At a robot arm's shoulder the wires leave the housing's open side in a loop, which winds as the joint turns through 180 degrees. Something must cover that loop and keep out rain and grit. Measured from the housing's face and about the joint's axis, the loop needs a clear space 60 mm across and 15 mm high. The face is flat out to 44 mm radius and has an opening of 41.5 mm radius. Four M3 threads, 7.5 mm deep, stand on bosses at 39 mm radius, at 45 degrees to the housing's upright. The robot may roll over and rest its 160 N here, or scrape along a wall. Build rate is 150 a year.

A part that gets scraped and hit should give a little and not dent, so I choose acetal. At 150 a year it is turned from rod, with no mould to pay for.

The foot is a flange 86 mm across and 6 mm thick. It covers the 83 mm opening and stays on the housing's flat. Inside its 0.3 mm chamfer it bears on a ring only 1.2 mm wide, which would let rain through if fitted dry, and water can also run down the screw holes. So I bed it on liquid gasket, in an unbroken bead round that ring and round the screw hole on each boss. Above it the body slopes in to 70 mm and tapers to a rounded crown at 26 mm, so it slides off an edge instead of catching.

Inside, a 62 mm bore runs 17 mm up and then narrows to 52 mm at 23.5 mm. It follows the rounded outside and keeps the loop's space free. The crown is 2.5 mm thick and the sides are 3 to 5 mm. The screws sit in 6 mm pockets milled into the flank, with 4 mm of plastic under each head.

The model, in build123d:

```python
"""Shoulder dome."""

import math
from build123d import *

CLEAR = {2: 2.4, 2.5: 2.9, 3: 3.4, 4: 4.5, 5: 5.5}


def ring(diameter, count, first=0):
    """Points on a bolt circle."""
    return [polar(diameter / 2, first + k * 360 / count) for k in range(count)]


def polar(radius, degrees):
    return radius * math.cos(math.radians(degrees)), radius * math.sin(math.radians(degrees))


DOME = [(86, 0, 0.3), (86, 6, -2), (70, 11, -3), (66, 26, -8)]
DOME_BORE = [(62, 0, 0.4), (62, 17), (52, 23.5)]
DOME_SCREWS = ring(78, 4, 45)


def corners(points, closed=True):
    """The lines (a, b) and arcs (a, middle, b, radius) of an outline; a third number rounds a corner, a negative one chamfers it."""
    nodes = []
    for k, (x, y, *edge) in enumerate(points):
        p = Vector(x, y)
        if not edge or not edge[0]:
            nodes.append((p, None, p, 0))
            continue
        a, b = [(Vector(*points[i % len(points)][:2]) - p).normalized() for i in (k - 1, k + 1)]
        r, half = edge[0], math.acos(a.dot(b)) / 2
        back = r / math.tan(half) if r > 0 else -r
        nodes.append((p + a * back, p + (a + b).normalized() * (r / math.sin(half) - r) if r > 0 else None, p + b * back, r))
    path = []
    for k, (start, middle, end, r) in enumerate(nodes):
        if r:
            path.append((start, middle, end, r) if r > 0 else (start, end))
        onward = nodes[(k + 1) % len(nodes)][0]
        if (closed or k < len(nodes) - 1) and (onward - end).length > 1e-6:
            path.append((end, onward))
    return path


def outline(points):
    if sum(a[0] * b[1] - a[1] * b[0] for a, b in zip(points, [*points[1:], points[0]])) < 0:
        points = points[::-1]
    with BuildSketch() as sketch:
        with BuildLine():
            for edge in corners(points):
                Line(*edge) if len(edge) == 2 else ThreePointArc(*edge[:3])
        make_face()
    return sketch.sketch


def disc(diameter, points=((0, 0),), bore=0):
    with BuildSketch() as sketch:
        with Locations(*points):
            Circle(diameter / 2)
            if bore:
                Circle(bore / 2, mode=Mode.SUBTRACT)
    return sketch.sketch


def pad(sketch, z0, z1, plane=Plane.XY, mode=Mode.ADD):
    extrude(plane.offset(z0) * sketch, amount=z1 - z0, dir=plane.z_dir, mode=mode)


def pocket(sketch, z0, z1, plane=Plane.XY):
    pad(sketch, z0, z1, plane, Mode.SUBTRACT)


def half_section(outer, bore=()):
    """A turned piece's half section as an outline in (radius, z)."""
    out, inner = [[(d / 2, z, -sum(edge)) for d, z, *edge in side] for side in (outer, bore)]
    low, high = out[0][1], out[-1][1]
    if not inner:
        return [(0, low), *out, (0, high)]
    return [*out, *([(0, high), (0, inner[-1][1])] if inner[-1][1] < high else []), *inner[::-1]]


def turned(outer, bore=(), plane=Plane.XY, mode=Mode.ADD):
    revolve(plane * (Plane.XZ * outline(half_section(outer, bore))), Axis(plane.origin, plane.z_dir), mode=mode)


with BuildPart() as dome:
    turned(DOME, DOME_BORE)
    pocket(disc(CLEAR[3], DOME_SCREWS), 0, 4)
    pocket(disc(6, DOME_SCREWS), 4, 26)

result = dome.part
```
